A gear motor low in a centrifuge works the lid lock above it through an upright link. We need the arm on the motor's output shaft.

Datum is the gear motor's mounting face. The 8 mm shaft projects 15 mm from it. From 3 mm outward the shaft has a flat, 3 mm from its axis. The heads of the motor's fixing screws stand up to 5.2 mm from the datum, and the arm sweeps over two of them.

The link drives a lever of 20 mm throw, and both arms must turn through the same 95° in parallel. The link's pin has a 6.03 mm knurled shank, 7.8 mm long, pressed in from the side away from the motor.

With the lock open, the arm points forward and 55° below level, while the flat faces rearward and 35° below level. The motor is limited to 1.5 N m. It must be possible to take the arm off the shaft again. Plan for 1,500 a year.

Equal angles at both ends of the link need equal throws, so the pin hole is 20 mm from the shaft's axis. The rest is a flat arm with round ends, 17 mm wide, laser-cut from S235 plate and zinc plated. Both holes are reamed, because play here would show up as lost angle at the lock.

The plate is 8 mm thick. It sits between 6 and 14 mm from the motor's face, which leaves 0.8 mm over the screw heads and 1 mm of shaft beyond it. It also takes the whole 7.8 mm pin shank, so nothing sticks out toward those heads.

The shaft bore is 8.02 mm, a close sliding fit. An M4 thread enters it from one edge, square to the arm, where the flat faces. A set screw on the flat carries the 1.5 N m without relying on friction alone, fixes the arm's angle and lets it come off. The wall there gives the screw 4.5 mm of thread.

CAD program (CadQuery, mm):

```python
"""Drive crank.

The origin is on the shaft's axis, in the arm's face away from the motor.
That face is 14 mm from the motor's mounting face, and z points to the motor.
"""

import cadquery as cq

CRANK_W = 17
CRANK_T = 8
LEVER = 20


def arm(length, bore, pin):
    return (
        cq.Workplane("XY")
        .moveTo(length / 2, 0)
        .slot2D(length + CRANK_W, CRANK_W)
        .moveTo(0, 0)
        .circle(bore / 2)
        .moveTo(length, 0)
        .circle(pin / 2)
        .extrude(CRANK_T)
    )


# XZ faces -Y, so the negative length runs towards +Y
rod = cq.Workplane("XZ", origin=(0, 0, CRANK_T / 2)).circle(4 / 2).extrude(-CRANK_W)

crank = arm(LEVER, 8.02, 6).cut(rod)

result = crank
```
